An insulating push rod closes the contacts of a 12 kV breaker pole through a spring. This part houses that spring in the rod's cast epoxy head. Heights are from the head's top.

- Epoxy head: 56 mm across; keep at least 5 mm of resin at the sides. On the same axis an earthed steel insert ends 110 below the top; keep 30 of resin above it.
- Spring: 36 mm outside, 55.5 long with the contacts open. It pushes with about 1,500 N, and 2,400 N when closed.
- On the spring: a plunger disc, 36.8 across and 6 thick, which sinks by 3.9 as the contacts close.
- Over the disc: a retainer, M40 x 1.5 and 10 thick, flush with the top. It must stop at a fixed depth.
- Tightening the plunger sends 40 N m from the resin through this part into the retainer, whose flats turn the plunger. This tightens the retainer too.
- It is live, with impulses of 75 kV.
- 10,000 operations; 3,600 pieces a year.

The stack inside fixes the length: a 5.5 mm floor, 55.5 of spring, 6 of disc and 10 of retainer make 77 mm. That leaves 110 − 77 = 33 mm of resin to the earthed insert. The end that faces it has an 8 mm radius, because a sharp corner would concentrate the field in the resin.

The 37 mm bore guides the disc with 0.2 mm of play. It ends in a shoulder 67 mm up, on which the retainer stops, so the spring's preload needs no measuring. A relief 3 mm wide lets the thread run out above the shoulder. The wall is thinnest there, 1.8 mm or 239 mm² in all, and the spring's 1,500/239 gives only 6 MPa. Tightening the plunger loads it more: at a friction of 0.15, 40 N m on the retainer's thread and shoulder pulls with about 6,300 N, and 6,300/239 gives 26 MPa, still little for steel.

Outside, the cup measures 44 mm. A groove 1.5 mm deep keys it in the resin when the rod pulls the contacts open, and a straight knurl takes the 40 N m, which on a smooth cup would hang on the resin's bond to the zinc alone. The knurl is rolled on before boring, from 18 to 28 mm above the foot and so clear of the groove: 86 flutes 0.6 mm deep, 44 mm across the crests. At that radius of 22 mm, 40 N m makes 1,820 N. The resin in the flutes, each 1.2 mm wide and 10 long, carries it on 1,032 mm², at 1.8 MPa, little for epoxy.

Free-cutting steel suits a part that is all turning: outside, bore and thread are cut in one chucking, the foot in a second. It is zinc-plated.

The part in build123d (millimetres):

```python
"""Spring cup. It is live, so the end that faces earth is well rounded. That end is z = 0, 77 below the head's top."""

from build123d import *

INSERT_LAND = 10
CUP_H = 77
CUP_R = 22
CUP_FOOT_R = 8
CUP_FLOOR = 5.5
RETAINER_T = 10
CUP_BORE = 37
RETAINER_D = 40
RELIEF_W = 3
INSERT_KNURL = (18, 28)  # from, to
KNURL_FLUTES = 86
KNURL_DEPTH = 0.6
CUT = Mode.SUBTRACT


def outline(*corners):
    """A closed sketch through corners (u, v), or (u, v, fillet radius)."""
    area = sum(a[0] * b[1] - b[0] * a[1] for a, b in zip(corners, corners[1:] + corners[:1]))
    with BuildSketch() as sketch:
        Polygon(*[c[:2] for c in (corners if area > 0 else corners[::-1])], align=None)
        for u, v, radius in (c for c in corners if len(c) > 2):
            fillet(sketch.vertices().sort_by_distance((u, v, 0))[0], radius)
    return sketch.sketch


def turn(sketch, mode=Mode.ADD, place=Location()):
    """Revolves a sketch of (radius, height) about the z axis of place."""
    revolve(place * Plane.XZ.location * sketch, Axis.Z.located(place), mode=mode)


def insert_section(r, height, *foot_radius):
    """A cast-in insert: a groove keys it in the resin, and a knurl keeps it from turning."""
    land, deep, floor = INSERT_LAND, 1.5, 4
    return outline((0, 0), (r, 0, *foot_radius), (r, land), (r - deep, land + deep), (r - deep, land + deep + floor), (r, land + 2 * deep + floor), (r, height, 3), (0, height))


bore, thread_r, seat = CUP_BORE / 2, RETAINER_D / 2, CUP_H - RETAINER_T
with BuildPart() as p:
    turn(insert_section(CUP_R, CUP_H + 5, CUP_FOOT_R))
    split(bisect_by=Plane.XY.offset(CUP_H), keep=Keep.BOTTOM)
    turn(outline((0, CUP_FLOOR), (bore, CUP_FLOOR), (bore, seat), (thread_r + 0.2, seat), (thread_r + 0.2, seat + RELIEF_W), (thread_r, seat + RELIEF_W),
                 (thread_r, CUP_H), (0, CUP_H)), CUT)
    with BuildSketch(Plane.XY.offset(INSERT_KNURL[0])):  # flutes of the knurl, 90 degrees wide
        with PolarLocations(CUP_R, KNURL_FLUTES):
            Rectangle(KNURL_DEPTH * 2**0.5, KNURL_DEPTH * 2**0.5, rotation=45)
    extrude(amount=INSERT_KNURL[1] - INSERT_KNURL[0], mode=CUT)

result = p.part
```
